- The open box behind a baler model's feeder, showing four balls of twine.
- Datum: midway between two posts on the feeder's back, on their end faces. The posts are 4.4 mm across and 29.4 mm apart, level with each other.
- A 1.7 mm screw comes through each post and stands out 4.5 mm.
- Balls: 13.2 mm across, 16.6 mm high, with an open foot 10.8 mm across inside. Their tops should just show above the rim.
- The balls stand in one row along the feeder, centred on the datum, at 14.7 mm pitch.
- Load: a 10 N finger pressing down on the rear rim.
- Kept in living rooms.
- 10,000 boxes a year.

The feeder decides the material, and the finger tests it. Pressing on the rear rim, 19 mm from the posts, it pries the box off over the posts' lower edges, 2.2 mm under the screws. That is 10 × 19 / 2.2 = 86 N, or about 43 N a screw. Over 3 mm of full thread that is 43 / (π × 1.5 × 3) = 3 MPa in shear. ABS would hold that too, at some 20 MPa. Die-cast zinc holds it with more to spare, and it is painted to match the feeder, which is zinc as well.

The box is 62 mm long, 19.3 mm wide and 17.5 mm high. Walls are 1.2 to 1.3 mm and the floor 1.4 mm, with 1 degree of draft so that it draws downward from its rim. The balls stand 0.5 mm above the rim.

The screws need more depth than a wall gives. Two blocks 3.8 mm wide rise inside, with 1.5 mm pilots 5.2 mm deep. They stand in the gaps between neighbouring balls and clear them by 0.3 mm, so the box needn't grow.

Four raised discs, 10.6 mm across and 1 mm high, fit inside the balls' feet and place them for gluing. A thin partition divides the row in the middle. It is 1.2 mm thick at its foot, in a gap of 14.7 - 13.2 = 1.5 mm. That leaves the balls 0.15 mm a side. At 1.4 mm they would have 0.05 mm, which paint and tolerances can use up. Discs of 10.7 mm would be as tight in the balls' feet. At 10.6 mm they have (10.8 - 10.6) / 2 = 0.1 mm a side, which still keeps the balls off the partition.

The part in CadQuery (millimetres):

```python
"""Twine box. X runs to the rear, Y along the feeder and Z up; the brief's datum is at (16.45, 66.5, 23)."""

import math

import cadquery as cq

DRAFT = 1
PILOT = 1.5
TWINE_X, TWINE_Y, TWINE_Z, TWINE_SCREW_Z = (16.3, 35.6), (35.5, 97.5), (14, 31.5), 23
BALL_D, BALL_X, BALL_PITCH = 13.2, 26.8, 14.7
TWINE_MIDDLE = sum(TWINE_Y) / 2
BALLS = [TWINE_MIDDLE + (k - 1.5) * BALL_PITCH for k in range(4)]
TWINE_SCREWS = [TWINE_MIDDLE - BALL_PITCH, TWINE_MIDDLE + BALL_PITCH]


def rect(u0, u1, v0, v1, r=0):
    sketch = cq.Sketch().rect(u1 - u0, v1 - v0)
    if r:
        sketch = sketch.vertices().fillet(r)
    return sketch.moved(cq.Location(((u0 + u1) / 2, (v0 + v1) / 2, 0)))


def pad(u0, u1, v0, v1, start, end, r=0, draft=DRAFT):
    """A block from one height to another that narrows toward its end by the draft."""
    inset = abs(end - start) * math.tan(math.radians(draft))
    first = rect(u0, u1, v0, v1, r)
    last = rect(u0 + inset, u1 - inset, v0 + inset, v1 - inset, r - inset if r else 0)
    return (
        cq.Workplane("XY", origin=(0, 0, start))
        .placeSketch(first, last.moved(cq.Location((0, 0, end - start))))
        .loft(ruled=True)
    )


def drill(mouth, d, depth):
    """A hole along X, ending in a 118 degree point."""
    return (
        cq.Workplane("XY", origin=mouth)
        .polyline([(-0.5, 0), (-0.5, d / 2), (depth, d / 2), (depth + 0.3 * d, 0)])
        .close()
        .revolve(360, (0, 0, 0), (1, 0, 0))
    )


TWINE_FLOOR = TWINE_Z[0] + 1.4

(x0, x1), (y0, y1), (z0, z1) = TWINE_X, TWINE_Y, TWINE_Z
part = pad(x0, x1, y0, y1, z1, z0, r=3)
part = part.cut(pad(x0 + 1.3, x1 - 1.3, y0 + 1.2, y1 - 1.2, z1, TWINE_FLOOR, r=1.8))
part = part.union(pad(x0 + 1, x1 - 1, TWINE_MIDDLE - 0.6, TWINE_MIDDLE + 0.6, TWINE_FLOOR, z1, draft=0.7))
for y in TWINE_SCREWS:
    part = part.union(pad(x0 + 0.6, x0 + 6.3, y - 1.9, y + 1.9, TWINE_FLOOR, TWINE_SCREW_Z + 2.5))

seats = (
    cq.Workplane("XY", origin=(0, 0, TWINE_FLOOR))
    .pushPoints([(BALL_X, y) for y in BALLS])
    .circle((BALL_D - 2.6) / 2)
    .extrude(1)
)
part = part.union(seats)

for y in TWINE_SCREWS:
    part = part.cut(drill((x0, y, TWINE_SCREW_Z), PILOT, 5.3))

result = part
```
